Leads pass through a window in a servo motor's cast rear shield, and two plug sockets need a seat there. Datum: the shield's front face, distances rearward in mm; angles from the window's middle.
- Window: radii 21 to 29.8, 80 degrees, corner radius 2, about 0.17 smaller all round at the front. The web ends at 4. Behind it the space is free between radii 19.5 and 30.5.
- In front, a brake's flat face lies at 1, out to radius 26. Outside that the shield's face is free to radius 33.
- Sockets 12 long, starting at 7.5, broad side along the arc, both at radius 25.2: 11.6 x 5.8 at +20 degrees, 8.6 x 5.8 at -9.
- Their leads, three of 1.8 and two of 1.4, are drawn through with contacts already crimped on, the three when the brake is in place.
- Two 0.8 sensor leads pass at radius 28, -30 degrees.
- No bare metal may touch a lead. About 110 °C. 20,000 a year.

Leads must not chafe on a cast edge, and the sockets need a grip that gives. One moulded silicone block does both and stands 110 °C.

The block fills the window and runs back to 12 mm. It is held without a fastener. A lip 1.2 mm thick lies on the shield's front face, out to radius 31, and stops it going rearward. A step 1 mm deep, inside radius 26.2, lets the brake's face shut it in from the front.

Two pockets, 4.5 mm deep and 0.2 mm tight on the sockets, hold them by squeeze. The passages leading to them are 5.2 mm high and 9.0 and 6.0 mm wide. The brake covers them out to radius 26, so 2.9 mm of that height stays open at the front, and the crimped contacts must be lower than that. The passages are narrower than the pockets, which leaves a ledge on three sides for each socket to stand on when its plug is pushed in.

The two sensor leads share a hole of 2.2 mm.

By itself the block misses one need: it doesn't cover the brake's steel rim in the mouths of the two passages. The sockets' leads bend round that rim, from outside radius 26 to 25.2, and would chafe on it if they were bare. Silicone 1 mm thick over the rim, from radius 26.2 to 27.2, would leave a gap of 1.7 mm, less than the thickest lead's 1.8. So the leads' designer is asked for a shrink sleeve on each of these five leads, for 125 °C, 0.3 mm in wall and 20 mm long, from the socket's front face forward. It is shrunk on before the leads are drawn through. The end that goes into the socket stays unsleeved, or the contact won't seat. The thickest is then 2.4 mm and still passes the 2.9 mm, and three side by side take 7.2 mm of their passage's 9.0.

CAD program (CadQuery, mm):

```python
"""Lead grommet. Lines the window and carries the two sockets; its lip lies on the shield's front, and the brake keeps it there.

Z runs rearward from the shield's front face, and the window's middle lies at 270 degrees about Z.
BRAKE_Z, SHIELD_Z, GROMMET_END and LEAD_SOCKET_Z count from a plane 99 in front of that face.
"""

import math
import cadquery as cq

BRAKE_D = 52
BRAKE_L = 18
BRAKE_Z = 82
SHIELD_Z = 99
SHIELD_FACE = BRAKE_Z + BRAKE_L
WINDOW, WINDOW_AT = (21, 29.8, 80), 270  # for the leads: inner and outer radius, arc; then the angle of its middle
GROMMET_END, GROMMET_LIP = 111, 1.2
POWER_WAY, BRAKE_WAY, SENSOR_WAY = (25.2, 290), (25.2, 261), (28, 240)  # two sockets and a hole in the grommet: radius, angle
POWER_PLUG = (10, 3.8, 9.6)
BRAKE_PLUG = (10, 3.8, 6.6)
LEAD_SOCKET_Z = 106.5
LEAD_SOCKET_L = 12
LEAD_SOCKET_WALL = 1
SENSOR_LEAD_D = 0.8


def polar(radius, degrees):
    return radius * math.cos(math.radians(degrees)), radius * math.sin(math.radians(degrees))


def sector(inner, outer, middle, arc, z, height, corner):
    """Part of a flat ring between two radii, from height z up."""
    start, end = middle - arc / 2, middle + arc / 2
    return (
        cq.Workplane("XY", origin=(0, 0, z))
        .moveTo(*polar(inner, start))
        .lineTo(*polar(outer, start))
        .threePointArc(polar(outer, middle), polar(outer, end))
        .lineTo(*polar(inner, end))
        .threePointArc(polar(inner, middle), polar(inner, start))
        .close()
        .extrude(height)
        .edges("|Z")
        .fillet(corner)
    )


LEAD_SOCKETS = [(POWER_PLUG, POWER_WAY), (BRAKE_PLUG, BRAKE_WAY)]


def lead_socket_at(place, z):
    """A socket's place in the window, its width along the arc."""
    return cq.Workplane("XY", origin=(*polar(*place), z)).transformed(rotate=(0, 0, place[1] + 90))


def grommet_passages():
    """Wide ways to the sockets, through which the leads pass in their sleeves, with their contacts crimped on."""
    passages = cq.Workplane("XY")
    for (_, _, wide), (radius, angle) in LEAD_SOCKETS:
        arc = math.degrees((wide - 0.6) / radius)
        length = LEAD_SOCKET_Z - SHIELD_Z + GROMMET_LIP
        passages = passages.add(sector(radius - 1.5, WINDOW[1] - 0.9, angle, arc, -GROMMET_LIP, length, corner=1))
    return passages.combine()


(inner, outer, arc), beside_brake = WINDOW, BRAKE_D / 2 + 0.2
grommet = (
    sector(inner, outer, WINDOW_AT, arc, 0, GROMMET_END - SHIELD_Z, corner=2)
    .cut(cq.Workplane("XY").circle(beside_brake).extrude(SHIELD_FACE - SHIELD_Z))
    .union(sector(beside_brake, outer + GROMMET_LIP, WINDOW_AT, arc + 4, -GROMMET_LIP, GROMMET_LIP, corner=1))
)
for passage in grommet_passages().solids().vals():
    grommet = grommet.cut(cq.Workplane(obj=passage))
for (_, high, wide), place in LEAD_SOCKETS:  # pockets, 0.2 tight
    grommet = grommet.cut(
        lead_socket_at(place, LEAD_SOCKET_Z - SHIELD_Z)
        .rect(wide + 2 * LEAD_SOCKET_WALL - 0.2, high + 2 * LEAD_SOCKET_WALL - 0.2)
        .extrude(LEAD_SOCKET_L)
    )
grommet = grommet.cut(
    cq.Workplane("XY", origin=(*polar(*SENSOR_WAY), -GROMMET_LIP))
    .circle(SENSOR_LEAD_D + 0.3)
    .extrude(GROMMET_END - SHIELD_Z + GROMMET_LIP)
)

result = grommet
```
